- Covers an air vent in the side of a camera body; one side draws in, the other blows out.
- Datum: the camera's vertical axis, at the height of the vent's middle.
- Body wall: outer face 48.75 mm from the axis, flat over ±18.75 mm, then curving away on a 30 mm radius. About 1.6 mm thick here; the inner face leans 1.5°.
- Window in that wall: 52.4 × 6.6 mm, corner radius 1.5, so both ends lie on the curve.
- Room behind the wall: 1.5 mm deep, because a circuit board and its card holder pass up behind the vent at assembly. The board then lies 5.5 mm above the vent's middle.
- Must let air through at least 180 mm², and keep out a 2.5 mm probe.
- Seen from outside, so it follows the wall and matches its paint. It must not be pushed out from inside or in from outside.
- Two identical pieces per camera: 60,000 a year.

Sixteen upright slots, each 2.05 mm wide and 6.3 mm high, give 207 mm² of opening and stop a 2.5 mm probe. The bars between them are 1.1 mm wide and about 2.8 mm deep, which makes them stiff against a finger.

The front follows the body's curve, 0.15 mm below its surface, with 0.17 to 0.19 mm of play round the window. A flange of 55 × 9.2 mm overlaps the wall by 1.3 mm on every side. It is bonded behind the wall, so a push from outside presses against the adhesive alone, and a push from inside meets the wall.

The slots take the full height of the front, so the bars are tied together by the flange's upper and lower strips.

PC-ABS moulds these thin bars and takes paint. All slots run the same way, straight out of the mould, and the parting follows the curve. The gate is on the hidden flange. Without draft, the bars would grip the mould's sixteen cores over their whole depth, so the slots and the outer edges have 0.5° a side: the slots widen inward, which leaves the bars 1.05 mm wide at the back, and the edges narrow outward.

CAD program (build123d, mm):

```python
"""Vent grille."""

import functools
import math
from build123d import *

DRAFT_OUT = 1.5  # lean of the body wall's inner face, which the flange follows
DRAFT_GRILLE = 0.5  # a side, on the slots and the outer edges
BODY_HALF, BODY_R = 48.75, 30
FOOT_TOP = 5.5
BODY_WALL = 1.4
VENT_Z, VENT_LENGTH, VENT_HEIGHT, VENT_SLOTS, VENT_BAR = 14.5, 52.4, 6.6, 16, 1.1
GRILLE_DEPTH = 4.5  # from the wall's outer face to just behind the flange's curved ends
CUT = Mode.SUBTRACT
RIGHT = Plane.YZ


def slope(degrees):
    return math.tan(math.radians(degrees))


def level(z):
    return Plane.XY.offset(z)


def sketch(plane, kind, *sizes, at=((0, 0),), **words):
    """One kind of outline on a plane, at one place or several."""
    with BuildSketch(plane, mode=Mode.PRIVATE) as drawn:
        with Locations(*at):
            kind(*sizes, **words)
    return drawn.sketch


def rounded_square(z, half):
    """The body's outline, grown or shrunk about the same corner centres."""
    return sketch(level(z), RectangleRounded, 2 * half, 2 * half, half - BODY_HALF + BODY_R)


def body_inside(z):
    return BODY_HALF - BODY_WALL - (z - FOOT_TOP) * slope(DRAFT_OUT)


@functools.cache
def make_grille():
    """Drawn at the right side, about the vent's height."""
    pitch = (VENT_LENGTH - 2) / VENT_SLOTS
    inside = body_inside(VENT_Z)
    back, more = RIGHT.offset(BODY_HALF - GRILLE_DEPTH), 2 * GRILLE_DEPTH * slope(DRAFT_GRILLE)
    with BuildPart() as grille:
        with BuildPart():
            extrude(rounded_square(-VENT_HEIGHT, BODY_HALF - 0.15), 2 * VENT_HEIGHT)
            extrude(rounded_square(-VENT_HEIGHT, inside - 0.6), 2 * VENT_HEIGHT, mode=CUT)
            extrude(sketch(back, RectangleRounded, VENT_LENGTH - 0.3, VENT_HEIGHT - 0.3, 1.35), GRILLE_DEPTH, taper=DRAFT_GRILLE, mode=Mode.INTERSECT)
        with BuildPart():  # the flange is bonded behind the wall
            extrude(rounded_square(-VENT_HEIGHT, body_inside(VENT_Z - VENT_HEIGHT) - 0.03), 2 * VENT_HEIGHT, taper=DRAFT_OUT)
            extrude(rounded_square(-VENT_HEIGHT, inside - 1.3), 2 * VENT_HEIGHT, mode=CUT)
            extrude(sketch(back, RectangleRounded, VENT_LENGTH + 2.6, VENT_HEIGHT + 2.6, 1.5), GRILLE_DEPTH, taper=DRAFT_GRILLE, mode=Mode.INTERSECT)
        with BuildSketch(back):  # the slots widen inward; their sizes hold at the front
            with GridLocations(pitch, 0, VENT_SLOTS, 1):
                Rectangle(pitch - VENT_BAR + more, VENT_HEIGHT - 0.3 + more)
        extrude(amount=GRILLE_DEPTH, taper=DRAFT_GRILLE, mode=CUT)
    return grille.part


result = make_grille()
```
